The metal side arm of a pair of glasses, from the hinge to behind the left ear.

- Datum: the hinge axis, 64.9 mm from the middle of the face.
- The hinge's foot, up to 3.2 mm high, lies on a plane 1.6 mm outboard, reaching 5 mm back. The front's end face, 1.5 mm thick and 3.2 mm high, starts at that plane, level with the axis, and stops the arm when open.
- The ear's top is 95 mm back.
- A stock plastic tip, 3 mm thick, is pushed on warm: 1.45 mm round bore, 60 mm deep, 0.3 mm lead-in. It must not turn or slide off.
- Grip at the ear: 0.5 to 1.5 N on heads 140 to 150 mm wide. The front itself yields about 3.5 mm per newton there.
- Pulling on: 1.3 N outward, 129 mm back, without a lasting bend.
- Lies on skin, in sweat. 20,000 a year.

Grip comes from the arm's own bending, so thickness is the main choice. At 1 mm thick and about 2.75 mm mean height, the arm gives 6.5 mm per newton at the ear, or 10 with the front. A 6° inward bow sets the tips 126 mm apart there, which yields 0.7 to 1.2 N.

Pulling on stresses the root to 1.3 x 129/0.53 ≈ 315 MPa. The thin core is worse off where it leaves the shoulder, 54 mm from the load: 1.3 x 54/0.20 ≈ 350 MPa in bending, or about 415 MPa with the twist from the tip's 26 mm drop. Half-hard 301 stainless yields near 760 MPa and can still be set with pliers.

The blade is stamped from strip. It starts 3.2 mm high to match the hinge and stop, and tapers to 2.3 mm. Polishing rounds its edges 0.2 mm for the skin.

Behind the shoulder runs a core of 1.0 x 1.2 mm. It measures 1.56 mm across its corners, so they bite into the 1.45 mm bore. A 48° bend behind the ear locks the tip. The core's root has a 0.3 mm radius, which fits the tip's lead-in and eases the stress there.

The part in CadQuery (millimetres):

```python
"""Left temple. A tapering blade, bowed toward the head; its butt stops on the front's end face.

The origin is the middle of the butt, 2.1 mm outboard of the hinge axis; x points outward, y back and z up.
"""

import math
import cadquery as cq

TEMPLE_T, BLADE_H, BLADE_FULL, BLADE_LENGTH, SHOULDER_H = 1, 3.2, 10, 70, 2.3
BLADE_EDGE = 0.2  # the edges that lie on the skin are rounded in polishing
CORE_H, CORE_DROP = 1.2, 24  # the core's corners bite into the tip's bore
CORE_ROOT_R = 0.3  # where the core leaves the shoulder; it lies in the lead-in of the tip's bore
BOW_R, BOW = 50, 6
EAR_AT, EAR_R = 20, 18  # from the shoulder
EAR_BEND = 48
EAR_LEAN = 25
shoulder_place = (
    cq.Location((-BOW_R, BLADE_LENGTH, 0))
    * cq.Location((0, 0, 0), (0, 0, 1), BOW)
    * cq.Location((BOW_R, 0, 0))
)
ear_plane = cq.Plane("XZ", origin=(0, EAR_AT, 0)) if False else cq.Plane.named("XZ", (0, EAR_AT, 0))
ear_centre = cq.Location((0, 0, 0), (0, 1, 0), EAR_LEAN) * cq.Location((0, EAR_AT, -EAR_R))
ear_turn = ear_centre * cq.Location((0, 0, 0), (1, 0, 0), -EAR_BEND) * ear_centre.inverse


def temple_core():
    """The thin end of the temple, from its shoulder through the ear bend."""
    lean = math.radians(EAR_LEAN)
    axis_start = (-EAR_R * math.sin(lean), -EAR_R * math.cos(lean))
    axis_end = (axis_start[0] - math.cos(lean), axis_start[1] + math.sin(lean))
    straight = cq.Workplane(ear_plane).rect(TEMPLE_T, CORE_H).extrude(EAR_AT)
    bend = cq.Workplane(ear_plane).rect(TEMPLE_T, CORE_H).revolve(EAR_BEND, axis_start, axis_end)
    drop = (
        cq.Workplane("YZ", origin=(0, EAR_AT, 0))
        .moveTo(0, -CORE_H / 2)
        .lineTo(CORE_DROP, -CORE_H / 2)
        .threePointArc((CORE_DROP + CORE_H / 2, 0), (CORE_DROP, CORE_H / 2))
        .lineTo(0, CORE_H / 2)
        .close()
        .extrude(TEMPLE_T / 2, both=True)
    )
    return straight.union(bend).union(cq.Workplane(obj=drop.val().moved(ear_turn)))


blade = (
    cq.Workplane("YZ")
    .polyline([
        (0, -BLADE_H / 2),
        (BLADE_FULL, -BLADE_H / 2),
        (BLADE_LENGTH, -SHOULDER_H / 2),
        (BLADE_LENGTH, SHOULDER_H / 2),
        (BLADE_FULL, BLADE_H / 2),
        (0, BLADE_H / 2),
    ])
    .close()
    .extrude(TEMPLE_T / 2, both=True)
)
bow = (
    cq.Workplane("XZ", origin=(0, BLADE_LENGTH, 0))
    .rect(TEMPLE_T, SHOULDER_H)
    .revolve(BOW, (-BOW_R, 0), (-BOW_R, 1))
)
temple = (
    blade.union(bow)
    .edges()
    .filter(lambda edge: edge.Length() > BLADE_H + TEMPLE_T)
    .fillet(BLADE_EDGE)
)
temple = temple.union(cq.Workplane(obj=temple_core().val().moved(shoulder_place)))
roots = [(shoulder_place * cq.Location((0, 0, up * CORE_H / 2))).toTuple()[0] for up in (1, -1)]
root_edges = [temple.edges(cq.selectors.NearestToPointSelector(root)).val() for root in roots]
temple = temple.newObject(root_edges).fillet(CORE_ROOT_R)

result = temple
```
